A worm drive swings through 6° when its mesh is set, and lifts off upwards for service. This pin is its hinge. Heights are from the bracket's underside.
- Bracket: aluminium, 10 mm thick, 12 mm hole. The pin must stay fast in it, also at 150 °C.
- Drive housing: stands on the bracket, from 10 to 57 mm. Its two bushes have 12 mm bores, at 10 to 22 mm and 52 to 60 mm.
- On top: a standard circlip for a 12 mm shaft keeps the housing on, with slight end play.
- Free height under the bracket: 7 mm.
- Loads: 2 kN sideways at stall, when a clamp beside the pin takes the tilt. With the clamp slack, the drive's overhang bends the pin with about 3 N m.
- Yearly quantity: 60.

Both loads are mild for a 12 mm pin. At stall the lower bush, centred 7 mm above the end of the press fit, bends it to 2,000 x 7/168 = 83 MPa; the drive's overhang alone bends it to about 18 MPa. Free-cutting 303 is strong enough and resists rust, and the pin is turned in full from bar.

The lowest 9 mm are 12.04 mm across, a press fit in the bracket. At 150 °C the aluminium hole outgrows the steel by about 0.01 mm, so 0.03 mm of grip remains. Above that the pin is 11.97 mm, so both bushes turn freely on it.

A head 16 mm across and 3 mm thick stops it against the bracket's underside, within the 7 mm there. The circlip's groove, 11.5 mm across and 1.1 mm wide, starts at 60.2 mm. The circlip is 1 mm thick and can shift 0.1 mm in the groove, which leaves 0.3 mm of end play over the upper bush. Another 1.2 mm of pin backs the groove.

The model, in CadQuery:

```python
"""Pivot pin."""

import cadquery as cq

EDGE = 0.5
FIT = 0.03
END_PLAY = 0.2
RING_Z = 17
HOUSING_TOP = 64
PIVOT_D = 12
PIVOT_HEAD = 16
PIVOT_HEAD_T = 3
PIVOT_END = 1.2
BUSH_T = 3
CLIP_GROOVE = 11.5
CLIP_SLOT = 1.1
PIVOT_TIGHT = 0.04
BRACKET_T = 10


def turned(*points):
    """A section of (radius, z) points, revolved."""
    return cq.Workplane("XZ").polyline(points).close().revolve(360, (0, 0, 0), (0, 1, 0))


r, groove, head = (PIVOT_D - FIT) / 2, CLIP_GROOVE / 2, PIVOT_HEAD / 2
grip = BRACKET_T + HOUSING_TOP - RING_Z + BUSH_T + END_PLAY
end = grip + CLIP_SLOT + PIVOT_END
seat = [((PIVOT_D + PIVOT_TIGHT) / 2, z) for z in (0, BRACKET_T - 1)]

result = turned(
    (0, -PIVOT_HEAD_T), (head, -PIVOT_HEAD_T), (head, 0), *seat,
    (r, BRACKET_T - EDGE), (r, grip), (groove, grip),
    (groove, grip + CLIP_SLOT), (r, grip + CLIP_SLOT),
    (r, end - 0.3), (r - 0.3, end), (0, end),
)
```
